A metal port gasket is carried inside a sliding sleeve until its flow controller is bolted down. This part keeps the gasket from falling out of the sleeve.

- Gasket: 7.6 mm across, with a groove round its middle, 0.5 wide and 7.0 across at the floor.
- Sleeve: plain bore of 8.6 mm, on the same axis.
- Holding force about 5 N along the axis. The part is fitted by hand, without marking the gasket's end faces.
- At mounting the sleeve is pushed back 2.2 mm along the gasket, and the part must let it slide.
- Afterwards it stays in a gap 0.25 mm high and 10.4 across between the two port faces, and must not be nipped there.
- It is outside the gas seal, at 5 to 50 °C.
- 6,000 a year, two to a controller.

Friction against a plain bore can hold the gasket and still let the sleeve slide, so I use a slit ring that sits in the gasket's groove and springs outward.

Drawn free it is 8.9 mm outside, 0.3 more than the sleeve's bore. Its radial width is 0.75. Squeezed into the sleeve, its inside measures 7.1: it reaches 0.25 mm into the groove on each side and still clears the floor.

The free inside is 7.4, so it needs to open by only 0.2 mm to snap over the gasket. The slit spans 20°, or 1.3 mm at the inner edge. Closing by 0.3 in diameter uses π x 0.3 = 0.94 mm of it, so the ends don't meet.

Thickness is 0.2 mm, because the ring ends up in a gap of 0.25.

It is blanked from 301 spring strip, which is flat and already hard, and tumbled so that no burr scores the sleeve. The 5 N is to be tested.

The model, in OpenSCAD:

```openscad
// Gasket ring.

$fn = 96;

RETAINER_BORE = 8.6;
CLIP_W = 0.75;
CLIP_T = 0.2;
SLIT_ARC = 340;
SLIT_BITE = 0.3;  // the ring is drawn free, so much larger than the sleeve's bore that it presses on
CLIP_R = (RETAINER_BORE + SLIT_BITE - CLIP_W) / 2;

module section() {
    translate([-CLIP_W / 2, 0])
        square([CLIP_W, CLIP_T]);
}

rotate_extrude(angle = SLIT_ARC)
    translate([CLIP_R, 0])
        section();
```
